- Lets the wearer press a small switch through the back cover of a prosthetic hand, and closes the hole round it.
- Datum: the top of the switch's plunger, on its axis; heights run outward.
- Cover: an 11.3 mm hole. Its inner seat, a flat ring 15 mm in outside diameter, lies 4.6 mm up; the outer skin lies about 7.4 mm up.
- The switch must not be held down at rest.
- It should be found by touch, but not pressed by a sleeve.
- A fingertip's push, a few times a day; damp and skin oils.
- 400 a year.

One rubber piece can be cap, spring and seal together. NBR stands skin oils, and the shape is round, so a simple mould that parts at the flange presses it.

The body is 11 mm across in the 11.3 mm hole and rises to 7.8 mm, about 0.4 mm above the skin: enough to feel, too little to catch.

A flange, 14.6 mm across and 1 mm thick, lies against the seat from inside. It is bonded there, which seals the hole and stops the button from being pulled out.

The top is only 1.2 mm thick and hollow beneath, so it dishes under a finger while the wall round it stays still. A stem about 3 mm thick hangs from its middle and ends 0.2 mm above the plunger. That gap keeps the switch free at rest.

CAD program (FreeCAD, mm):

```python
"""Button. Its origin is the stem's free end, 0.2 mm above the top of the switch's plunger; z runs outward.

BUTTON_SEAT, BUTTON_TOP and BUTTON_STEM are heights in the hand, whose z runs inward here; only their differences shape the button.
"""

import math

import FreeCAD as App
import Part
from FreeCAD import Vector

BUTTON_D = 11
BUTTON_SEAT = -21.6
BUTTON_TOP = -24.8
BUTTON_STEM = -17.2


def outline(*corners):
    """A polygon through (u, v), or (u, v, radius) where the corner is rounded."""
    points = [Vector(c[0], 0, c[1]) for c in corners]
    bends = []
    for i, corner in enumerate(corners):
        point = points[i]
        if len(corner) == 2:
            bends.append([point])
            continue
        radius = corner[2]
        before = (points[i - 1] - point).normalize()
        after = (points[(i + 1) % len(points)] - point).normalize()
        half = before.getAngle(after) / 2
        reach = radius / math.tan(half)
        middle = point + (before + after).normalize() * (radius / math.sin(half) - radius)
        bends.append([point + before * reach, middle, point + after * reach])
    edges = []
    for bend, following in zip(bends, bends[1:] + bends[:1]):
        if len(bend) == 3:
            edges.append(Part.Arc(*bend).toShape())
        edges.append(Part.LineSegment(bend[-1], following[0]).toShape())
    return Part.Face(Part.Wire(edges))


def turned(profile):
    """Revolves (radius, z) corners about z."""
    return outline(*profile).revolve(Vector(0, 0, 0), Vector(0, 0, 1), 360)


BUTTON_PROFILE = [(0, 0), (1.4, 0), (1.5, BUTTON_STEM - BUTTON_TOP - 1.2), (BUTTON_D / 2 - 1.1, BUTTON_STEM - BUTTON_TOP - 1.2), (BUTTON_D / 2 - 1, BUTTON_STEM - BUTTON_SEAT - 1), (BUTTON_D / 2 + 1.8, BUTTON_STEM - BUTTON_SEAT - 1),
                  (BUTTON_D / 2 + 1.8, BUTTON_STEM - BUTTON_SEAT), (BUTTON_D / 2, BUTTON_STEM - BUTTON_SEAT), (BUTTON_D / 2 - 0.1, BUTTON_STEM - BUTTON_TOP, 0.6), (0, BUTTON_STEM - BUTTON_TOP)]

result = turned(BUTTON_PROFILE)
Part.show(result)
```
